Each half of a divided bowl is cooled by a hollow body that stands up through the bowl's floor, with a refrigerant coil soldered inside. Heights are from the underside of the deck that carries it.

The deck has a 106 mm hole, bevelled at 45° to 110 mm at its lower edge, and, from below, three screw bosses for 4.2 mm tapping screws, equally spaced on a 63.5 mm radius. An O-ring 105 × 2 in the deck seals round the body at 6.5 mm. The bowl's floor lies at 19 to 23 mm. Its rubber lip, 103 mm across when free, must be bent 1 mm outward at 23 to 24 mm. The bowl lifts off upward every day, and the lip shouldn't drag all the way.

The coil is 98.35 mm across and reaches from 23 to 97 mm, with a pitch of 7.5 mm. The drink needs at least 0.03 m² of cold surface above the floor. The body falls to about −10 °C, touches juice and is wiped daily. 6,000 a year.

Juice, daily wiping and soldering point to stainless 304. A sheet of 0.8 mm keeps the heat's path short.

The body has two diameters. A 105 mm neck, straight to nearly 29 mm, fits the O-ring and bends the 103 mm lip by 1 mm. Above it the cup narrows to 100 mm, so the lip passes with 1.5 mm to spare as the bowl lifts. The cup's 98.4 mm bore fits closely round the coil from about 37 mm up. The lowest turn and a half hang in the neck, 2.5 mm from its wall.

It is 142.5 mm high. At 105 mm it would hold the coil of the brief, and side and top above the floor would give 314 × 82 + 7,850 mm², or nearly 0.034 m², but not all of that would get cold. That coil touches only the side from 37 to 97 mm, and stainless this thin carries the cold no more than some 10 mm past either end. That leaves 314 × 80 mm², or 0.025 m², a sixth less than the drink needs. So the cup is 37.5 mm taller, and the coil's designer is asked for five more turns at the same pitch, which bring its top to 134.5 mm. The side that the coil touches is then enough by itself: 314 × 97.5 mm² is 0.031 m².

The blank is about 280 mm across for a 100 mm cup. A ratio of 2.8 is too much for one draw or two, so it is drawn three times with an anneal before each redraw, then trimmed, pierced and polished. All corners are rounded for drawing, which also makes them easy to wipe. The 143 mm flange takes three 4.5 mm holes.

The part in FreeCAD (millimetres):

```python
"""Dome."""

import math

import FreeCAD as App
import Part
from FreeCAD import Vector

DOME_T = 0.8
CLEAR_D = 4.5
DOME_D = 105
NECK_H = 30
CUP_D = 100
DOME_H = 142.5  # room for a coil that touches 97.5 mm of the cup's side
FLANGE_D = 143
DOME_SCREW_R = 63.5
DOME_SCREWS = [(DOME_SCREW_R * math.sin(math.radians(a)), -DOME_SCREW_R * math.cos(math.radians(a))) for a in (0, 120, 240)]


def rounded_face(corners):
    """Face in the XZ plane from ((x, z), radius) corners; radius 0 stays sharp."""
    points = [Vector(x, 0, z) for (x, z), r in corners]
    starts, ends, arcs = [], [], []
    for i, p in enumerate(points):
        r = corners[i][1]
        if r == 0:
            starts.append(p)
            ends.append(p)
            arcs.append(None)
            continue
        u = (points[i - 1] - p).normalize()
        v = (points[(i + 1) % len(points)] - p).normalize()
        half = u.getAngle(v) / 2
        setback = r / math.tan(half)
        start, end = p + u * setback, p + v * setback
        middle = p + (u + v).normalize() * (r / math.sin(half) - r)
        starts.append(start)
        ends.append(end)
        arcs.append(Part.Arc(start, middle, end).toShape())

    edges = []
    for i in range(len(points)):
        edges.append(Part.LineSegment(ends[i - 1], starts[i]).toShape())
        if arcs[i]:
            edges.append(arcs[i])
    return Part.Face(Part.Wire(edges))


def dome_section(flange_d):
    """Half a section: a narrow cup for the coil above the neck on which the gasket seals."""
    cup, neck, t = CUP_D / 2, DOME_D / 2, DOME_T / 2
    # the wall keeps its thickness along the slope between cup and neck
    dz = t * math.tan(math.atan2(neck - cup, 6) / 2)
    outer = [
        ((cup, DOME_H), 7 + t),
        ((cup, NECK_H + 6 + dz), 6 - t),
        ((neck, NECK_H + dz), 6 + t),
        ((neck, 0), 3.6 - t),
    ]
    inner = [
        ((neck - DOME_T, -DOME_T), 3.6 + t),
        ((neck - DOME_T, NECK_H - dz), 6 - t),
        ((cup - DOME_T, NECK_H + 6 - dz), 6 + t),
        ((cup - DOME_T, DOME_H - DOME_T), 7 - t),
    ]
    return rounded_face([
        ((0, DOME_H), 0),
        *outer,
        ((flange_d / 2, 0), 0),
        ((flange_d / 2, -DOME_T), 0),
        *inner,
        ((0, DOME_H - DOME_T), 0),
    ])


dome = dome_section(FLANGE_D).revolve(Vector(0, 0, 0), Vector(0, 0, 1), 360)
for x, y in DOME_SCREWS:
    dome = dome.cut(Part.makeCylinder(CLEAR_D / 2, 3 * DOME_T, Vector(x, y, -2 * DOME_T)))

result = dome
Part.show(result)
```
